Cables enter a cabinet through a removable plate over an opening in its floor. This part seals the joint between plate and floor.

Requirements, measured from the middle of the opening:
- The opening is 252 × 152 mm with 5 mm corners, in 2 mm painted steel.
- The plate is flat and stiff, 300 × 200 mm with 6 mm corners.
- Six M6 screws clamp it, at x = 0 and ±138, y = ±88.
- When tightened, plate and floor stand 2 mm apart.
- The cable glands' nuts and the cables need the whole opening free.
- The joint must keep out drips and dust from a floor trench, in air up to 55 °C.
- The plate may come off when a cable is changed.
- Quantity: 120 a year.

The joint is wide, flat and lightly clamped, so the seal must give easily and follow painted sheet. Closed-cell foam does that and doesn't soak up water.

I make it 3 mm thick. In the 2 mm gap it is squeezed by a third, which takes up unevenness between the screws.

The outline follows the plate and the window follows the floor's opening, leaving a rim 24 mm wide. The screws run along the middle of this rim. Their 12.5 mm holes leave 5.75 mm of foam on either side, so there is a sealing path both inside and outside each screw.

The holes are this large to take a steel spacer round each screw: 12 mm outside, 6.4 mm bore, 2 mm long. With plain 6.6 mm screw holes, nothing would hold the gap at 2 mm. Soft foam squeezed by a third pushes back with roughly 0.05 N/mm², which over this rim is about 175 N for each screw. An M6 screw tightened to only 3 N·m pulls with about 2500 N, so it would crush the foam well past a third, and the foam might not spring back when the plate comes off. The spacer takes this pull instead, and bears on the floor round the 8.7 mm hole of the screw's nut. The spacers are separate parts: I ask the plate's designer to supply six with the screws.

It is laser cut in one piece. Strips would be cheaper in foam, but would leave four joints at the corners. At 120 a year a cutting program is enough and no die is needed.

The part in FreeCAD (millimetres):

```python
"""Gland gasket."""

import FreeCAD as App
import Part
from FreeCAD import Vector

GLAND_PLATE = (300, 200)
GLAND_SEAL = 2
GLAND_RIM = 24
GLAND_SCREWS = [(i * (GLAND_PLATE[0] - GLAND_RIM) / 2, j * (GLAND_PLATE[1] - GLAND_RIM) / 2) for i in (-1, 0, 1) for j in (-1, 1)]
SPACER_HOLE = 12.5  # for a steel spacer 12 x 6.4 x 2 round each screw, which holds the gap


def drill(shape, d, zs, at=((0, 0),)):
    height = abs(zs[1] - zs[0])
    return shape.cut([Part.makeCylinder(d / 2, height, Vector(x, y, min(zs))) for x, y in at])


def pad(w, h, r, zs):
    """A rectangle with round corners, extruded between two z."""
    box = Part.makeBox(w, h, abs(zs[1] - zs[0]), Vector(-w / 2, -h / 2, min(zs)))
    corners = [e for e in box.Edges if abs(e.tangentAt(e.FirstParameter).z) > 0.9]
    return box.makeFillet(r, corners)


def gland_blank(t):
    return drill(pad(*GLAND_PLATE, 6, (0, t)), SPACER_HOLE, (0, t), GLAND_SCREWS)


blank = gland_blank(GLAND_SEAL + 1)
window = pad(GLAND_PLATE[0] - 2 * GLAND_RIM, GLAND_PLATE[1] - 2 * GLAND_RIM, 5, (0, GLAND_SEAL + 1))

result = blank.cut(window)
Part.show(result)
```
